Rain must not enter the upright seams at the corners of a delivery robot's body. In each seam a formed plastic frame, with a cut edge about 5 mm wide that starts 0.7 mm behind the panel's outer face, faces the edges of a flat end panel and its metal carrier across a gap of 1 mm. Panel and carrier together are 7 mm deep from the outer face. The seam begins on a gasket on the deck and runs up 267 mm to the panel's top. The end panel slides in lengthways after the frame is fitted, and comes off for service. With four seams to a robot, 200 pieces are used a year.

A sealant bead would have to be cut each time the panel comes off, so this seam gets a soft strip that stays on the frame. I use self-adhesive sponge EPDM, 1.5 mm thick. In the 1 mm gap it is squeezed by a third, which takes up uneven edges while the panel can still slide past.

The strip is 267 mm long, the full height of the seam, so that its foot meets the deck's gasket. It is 4.5 mm wide, from 1 mm to 5.5 mm behind the panel's outer surface, so that all of it sticks to the frame's edge. A strip 6.5 mm wide, from the carrier's back face to 0.5 mm short of the panel's outer surface, would be too wide for that edge: 1.4 mm would hang free inside with its adhesive bare, and 0.2 mm would stand out past the frame, where it could catch a cloth. At 4.5 mm the strip still presses on 2 mm of the panel's edge and 1.5 mm of the carrier's.

Plain rectangles are cut by laser from sheet, with no die to pay for.

The model, in CadQuery:

```python
"""Seam gasket. Sponge rubber between a side frame and an end panel, drawn unsqueezed.

X points out through the end panel, from the middle of the robot, and Z up from the floor; Y = 0 is the middle of the gap.
The panel's outer face is at X = 438, and the top of the deck's gasket at Z = 306.
"""

import cadquery as cq

NOSE = 438
FACE_TOP = 573
DECK = 303
DECK_GASKET = 3
LIGHT_SHEET = 2
GASKET = 1.5
TUBE = 20
HOOP_X = 309
BULKHEAD_X = HOOP_X + TUBE / 2 + LIGHT_SHEET
PILLAR = 110
CARRIER_X = BULKHEAD_X + PILLAR

# The frame's edge, which it sticks to, runs from X = 432.4 to 437.3
gasket = cq.Workplane("XY", origin=(CARRIER_X + 1.5, 0, DECK + DECK_GASKET)).box(
    NOSE - 1 - (CARRIER_X + 1.5),
    GASKET,
    FACE_TOP - (DECK + DECK_GASKET),
    centered=(False, True, False),
)

result = gasket
```
